Four of these hold a playground spring rider down to its buried concrete footing, so 800 are needed a year. The datum is the vertical axis of the M10 bolt that joins the leg to a steel base plate. The plate's flat underside lies 440 mm above the concrete, and its edge is 23 mm outwards from the bolt. An M12 concrete anchor stands 134 mm outwards from the bolt. The bolt's nut, on a 20 mm washer, is tightened from below. When the rider rocks fore and aft, the leg takes up to 700 N, upwards or downwards, and the plate can shift in line with the offset. When it sways sideways, the leg takes up to 1,200 N, but the plate can't shift that way. The leg stays buried in wet fill for its whole life.

Plate and footing are both flat and lie 134 mm out of line, so the leg is a strip with two bends: a tab under the plate, a shank splayed by 10 degrees and a foot on the concrete.

It is mild steel, 40 x 8 mm. With both ends clamped, the offset load splits into 700 N x 134 mm / 2 = 47 Nm at each end. The weakest place is the anchor hole, where 26.5 mm of width remains: about 166 MPa, against a yield of 235. The 1,200 N bend it less.

The bends have an inside radius of 10 mm. The tab stays flat for 11 mm outwards from the bolt, just enough for the 20 mm washer. Because the holes lie so near the bends, they are drilled after bending, 11 mm for the bolt and 13.5 mm for the anchor. Galvanising under a powder coat protects the steel in the soil.

The model, in CadQuery:

```python
"""Anchor leg. Origin on the footing, under its base bolt."""

from math import radians, tan
import cadquery as cq

M10_HOLE = 11
STEEL_T = 8
LEG_H, LEG_W = 440, 40  # keeps the footing and its anchors 400 under the play surface (EN 1176-1)
LEG_SPLAY, LEG_BEND_R = 10, 10
LEG_TAB, LEG_KNEE, LEG_FOOT = 18, 23, 55  # inward and outward from the base bolt; the foot's length
ANCHOR_HOLE, ANCHOR_EDGE = 13.5, 20  # for an M12 concrete anchor
LEG_TOE = LEG_KNEE + (LEG_H - STEEL_T) * tan(radians(LEG_SPLAY)) + LEG_FOOT

heel = LEG_TOE - LEG_FOOT
miter = STEEL_T / 2 * tan(radians(90 - LEG_SPLAY) / 2)  # from the centreline's corner to the faces' corners


def corner(x, z):
    return cq.selectors.NearestToPointSelector((x, 0, z))


leg = (
    cq.Workplane("XZ")
    .polyline([
        (-LEG_TAB, LEG_H),
        (LEG_KNEE + miter, LEG_H),
        (heel + miter, STEEL_T),
        (LEG_TOE, STEEL_T),
        (LEG_TOE, 0),
        (heel - miter, 0),
        (LEG_KNEE - miter, LEG_H - STEEL_T),
        (-LEG_TAB, LEG_H - STEEL_T),
    ])
    .close()
    .extrude(LEG_W / 2, both=True)
)

# inside, then outside of the two bends
leg = leg.edges(
    corner(LEG_KNEE - miter, LEG_H - STEEL_T) + corner(heel + miter, STEEL_T)
).fillet(LEG_BEND_R)
leg = leg.edges(
    corner(LEG_KNEE + miter, LEG_H) + corner(heel - miter, 0)
).fillet(LEG_BEND_R + STEEL_T)

result = (
    leg.faces(">Z").workplane(origin=(0, 0, LEG_H))
    .hole(M10_HOLE)
    .moveTo(LEG_TOE - ANCHOR_EDGE, 0)
    .hole(ANCHOR_HOLE)
)
```
